A robot shows its state by a blue light on its face. Blue LEDs sit on a circuit board inside the head; this part brings their light out through the face and closes the opening. Measure forward from the board's front surface.

- The face is a painted plastic shell, 2.5 mm thick and nearly flat here. Its outer surface is about 22.4 mm forward.
- The shell has a round hole of 26 mm, centred on the LEDs.
- Two screw heads, 5.5 mm across and 3 mm high, stand on the board 17 mm to either side of the centre.
- The light should be seen from the front, with little of it lost inside the head.
- There is no load beyond a touch or a wipe; use is indoors.
- Make 50 a year.

Fifty round pieces a year suit turning from blue acrylic rod; a mould would have little to do.

The lens is a cup with its closed end forward. A plain disc in the shell would sit some 20 mm from the LEDs, and its 12.9 mm radius there would catch only light within 33° of the axis. The cup's open end comes to 5.9 mm from the board and takes in light out to 62°. Through a bare acrylic side wall, most of the light more than 28° off the axis would be lost inside the head, and the cup would do no better than the disc. So the side of the bore is lined with aluminium foil tape, 15 mm wide and 69 mm long, before the cup is bonded in. The foil sends this light on to the front; the front itself stays clear. The open end also stays in front of the 3 mm screw heads.

Outside it measures 25.8 mm, a gap of 0.1 mm all round in the hole, which suits a bonded joint. The bore is 22 mm, so the side wall is 1.9 mm; the front is 2 mm thick. At 17 mm long, the cup ends about 0.5 mm proud of the face. A 1 mm chamfer takes the sharp edge off the part that stands out.

The model, in build123d:

```python
"""Light lens. z points forward from its open end, which lies 5.9 mm in front of the board. Aluminium foil tape lines the side of its bore."""

from build123d import *

def joined(arcs):
    """The face inside corners (one point) and arcs (three points), with lines between them."""
    edges = []
    for arc, following in zip(arcs, arcs[1:] + arcs[:1]):
        if len(arc) == 3:
            edges.append(Edge.make_three_point_arc(*arc))
        if (following[0] - arc[-1]).length > 1e-6:
            edges.append(Edge.make_line(arc[-1], following[0]))
    return Face(Wire(edges))


def turned(*profile, on=Plane.XY, mode=Mode.ADD):
    """Revolves a profile of (diameter, z) about the normal of a plane; a third number is a chamfer."""
    points, corners = [Vector(c[0] / 2, c[1]) for c in profile], []
    for k, (corner, p) in enumerate(zip(profile, points)):
        neighbours = points[k - 1], points[(k + 1) % len(points)]
        corners += [(p + (q - p).normalized() * corner[2],) for q in neighbours] if len(corner) > 2 else [(p,)]
    revolve(on * (Plane.XZ * joined(corners)), Axis(on.origin, on.z_dir), mode=mode)


with BuildPart() as part:
    turned((0, 15), (22, 15), (22, 0), (25.8, 0), (25.8, 17, 1), (0, 17))

result = part.part
```
